Where a robot's forearm meets its elbow joint, this piece turns the load path through a right angle. The joint's axis is X and the forearm's is Z; they cross at the datum.

- Joint disc: 91.94 mm across, X 49 to 58. Sixteen radial M3 threads at X 53.5, from 11.25°, and a 4 mm key pin on the −Z side. A rubber band, 100 x 103 mm, covers the screws.
- Forearm tube: starts at Z 60, 75 mm outside. Its end is bored 66 mm, 41 mm deep, with eight countersunk M4 holes at Z 67.5, from 22.5°.
- A 3.8 mm bundle of strands is threaded through from joint to tube.
- Torque about X: 126 N m steady, 192 N m when the joint's brake drops in at speed.
- 500 a year, indoors, beside people.

A hollow bend with two machined mouths suits a sand casting round one core. I choose A356 with 5 mm walls, milled at both ends. The core's bend is drawn on the skin's own sections, each circle 5 mm smaller in radius, which leaves 4.8 to 5 mm square to the skin. On ellipses of its own, from mouth to mouth, the core would lie 1.7 mm off centre halfway round, and the wall would be 3.3 mm on the outside and 6.6 mm on the inside. Sand-cast aluminium wants about 4 mm, and the core may shift besides; for that the thinnest place has 0.8 mm to spare. The core's bend is cut off square at X 44 and Z 55, so that the shoulders at the mouths are 5 mm thick too.

The outside follows two quarter ellipses, from 102 mm across at the joint to 77 mm at the tube. There are no ribs or corners to catch a hand, and the strands get a wide way through. At Z 55 it steps in from 68 to 52 mm across, and the core rounds that edge by 2 mm so that it doesn't chafe them.

At the joint a socket with a 4 mm wall slips over the disc. The peak torque puts 192 / (16 × 0.046) = 261 N on each M3 screw.

The tube is bonded on a spigot 40 mm long and 65.88 mm across, which leaves 0.06 mm all round for epoxy. At the peak the bond sees 192,000 / (π × 32.9² × 40) = 1.4 MPa. The spigot's wall is 7 mm thick, so it can be tapped for the eight M4 screws that clock the tube and back up the bond.

CAD program (CadQuery, mm):

```python
"""Elbow."""

import math
import cadquery as cq

ELBOW_OFFSET = 131.5
SEAM = 0.5  # running gap between two links
SEAT_PLAY = 0.02  # H7/h6: what locates the gear, a link's key pin, the cable tube or the tool
LEAD = 0.5
BREAK = 0.3
CLEARANCE = {2: 2.4, 2.5: 2.9, 3: 3.4, 4: 4.5, 5: 5.5, 6: 6.6, 8: 9, 10: 11}
SUNK_HEAD = 2.24  # ISO 10642 head, in diameters
SUNK_BELOW = 0.2


class Size:
    """What a link's socket takes from its size of joint."""

    def __init__(self, d, branch_z, band, band_seat, spigot, radial, dowel):
        self.d = d
        self.branch_z = branch_z  # from the joint housing's front face to its branch's axis
        self.band = band
        self.band_seat = band_seat
        self.spigot = spigot
        self.radial = radial  # joint screws: thread, length, count
        self.dowel = dowel  # key pin: across, long


MEDIUM = Size(d=103, branch_z=73, band=9, band_seat=100, spigot=92, radial=(3, 10, 16), dowel=(4, 10))
ARM_SEAT_WALL = 4.5
ARM_SPIGOT = (40, 7)  # long, wall
ARM_BOND = 0.12  # play for the epoxy
ARM_BAND = (15, 1)  # wide, thick
ARM_SCREW = (4, 10)
UPPER_TUBE_D, FOREARM_TUBE_D = 100, 75
ARM_SCREWS = {UPPER_TUBE_D: 12, FOREARM_TUBE_D: 8}
ELBOW_MOUTH = ELBOW_OFFSET - MEDIUM.branch_z - SEAM
ELBOW_RISE = 60
ELBOW_RADII = (51, 38.5)
ELBOW_WALL = 5
ELBOW_ROUND = 2  # on the edge over which the strands pass into the spigot
SOCKET_SHOULDER = 3
ELBOW_REACH = ELBOW_MOUTH - MEDIUM.band


def polar(r, angle):
    return r * math.cos(math.radians(angle)), r * math.sin(math.radians(angle))


def socket(s):
    return (
        cq.Workplane("YZ", origin=(ELBOW_REACH - 1, 0, 0))
        .circle(s.band_seat / 2)
        .extrude(s.band + 1)
        .faces(">X")
        .workplane()
        .hole(s.spigot, s.band)
        .faces(">X")
        .edges(cq.selectors.RadiusNthSelector(0))
        .chamfer(LEAD)
    )


def socket_holes(s):
    m, _, count = s.radial
    r = CLEARANCE[m] / 2
    sink = SUNK_HEAD * m / 2 + SUNK_BELOW
    depth = (s.band_seat - s.spigot) / 2 + 0.3
    screw = (
        cq.Workplane("XZ", origin=(ELBOW_REACH + s.band / 2, 0, s.band_seat / 2))
        .polyline([(0, 1), (sink + 0.2, 1), (sink + 0.2, 0.2), (r, r - sink), (r, -depth), (0, -depth)])
        .close()
        .revolve(360, (0, 0, 0), (0, 1, 0))
    )
    return [screw.rotate((0, 0, 0), (1, 0, 0), 360 * (k + 0.5) / count) for k in range(count)]


def key_slot(s):
    """It takes the pin in the output flange's rim, and lies under the band"""
    across, deep = s.dowel[0] + SEAT_PLAY, (s.band + s.dowel[0]) / 2 + BREAK
    return cq.Workplane("XY").box(deep, across, s.d - s.spigot).translate((ELBOW_MOUTH - deep / 2, 0, -s.spigot / 2))


def spigot_d(tube_d):
    return tube_d - 2 * ARM_SEAT_WALL - ARM_BOND


def spigot(tube_d):
    return (
        cq.Workplane("XY", origin=(0, 0, ELBOW_RISE - 1))
        .circle(spigot_d(tube_d) / 2)
        .extrude(ARM_SPIGOT[0] + 1)
        .faces(">Z")
        .edges()
        .chamfer(LEAD)
    )


def spigot_holes(tube_d):
    count = ARM_SCREWS[tube_d]
    depth = ARM_SPIGOT[1] + 0.3
    screw = (
        cq.Workplane("YZ", origin=(spigot_d(tube_d) / 2 - depth, 0, ELBOW_RISE + ARM_BAND[0] / 2))
        .circle(ARM_SCREW[0] / 2)
        .extrude(depth + 1)
    )
    return [screw.rotate((0, 0, 0), (0, 0, 1), 360 * (k + 0.5) / count) for k in range(count)]


def elbow_bend(radii, inset=0):
    """From the elbow's axis (X) to the forearm's (Z): circles that span two quarter ellipses, the inside and the outside of the bend.
    The inset makes each circle smaller about its own centre."""
    reach, rise = ELBOW_REACH, ELBOW_RISE
    circles = []
    for angle in range(0, 91, 15):
        cos, sin = polar(1, angle)
        inner, outer = (
            cq.Vector(reach - (reach - side * radii[1]) * sin, 0, rise - (rise - side * radii[0]) * cos)
            for side in (1, -1)
        )
        across = inner - outer
        plane = cq.Plane(origin=(inner + outer) * 0.5, xDir=across, normal=across.cross(cq.Vector(0, 1, 0)))
        circles.append(cq.Workplane(plane).circle(across.Length / 2 - inset).val())
    return cq.Workplane(obj=cq.Solid.makeLoft(circles))


def elbow_room():
    """The cored way through the elbow"""
    socket_r, spigot_r = MEDIUM.spigot / 2 - SOCKET_SHOULDER, FOREARM_TUBE_D / 2 - ARM_SEAT_WALL - ARM_SPIGOT[1]
    length = ARM_SPIGOT[0] + 25
    # cut off square, which leaves the shoulders at the mouths
    square = (
        cq.Workplane("XY")
        .box(2 * MEDIUM.d, 2 * MEDIUM.d, 2 * MEDIUM.d)
        .translate((ELBOW_REACH - ELBOW_WALL - MEDIUM.d, 0, ELBOW_RISE - ELBOW_WALL - MEDIUM.d))
    )
    return (
        elbow_bend(ELBOW_RADII, ELBOW_WALL)
        .intersect(square)
        .union(cq.Workplane("YZ", origin=(ELBOW_REACH - ELBOW_WALL - 1, 0, 0)).circle(socket_r).extrude(length))
        .union(cq.Workplane("XY", origin=(0, 0, ELBOW_RISE - ELBOW_WALL - 1)).circle(spigot_r).extrude(length))
        .edges("%CIRCLE")
        .edges(">>Z[-2]")
        .fillet(ELBOW_ROUND)  # the foot of the spigot's bore
    )


def make_elbow():
    elbow = (
        elbow_bend(ELBOW_RADII)
        .union(socket(MEDIUM))
        .union(spigot(FOREARM_TUBE_D))
        .cut(elbow_room())
        .cut(key_slot(MEDIUM))
    )
    for screw in socket_holes(MEDIUM) + spigot_holes(FOREARM_TUBE_D):
        elbow = elbow.cut(screw)
    return elbow


result = make_elbow()
```
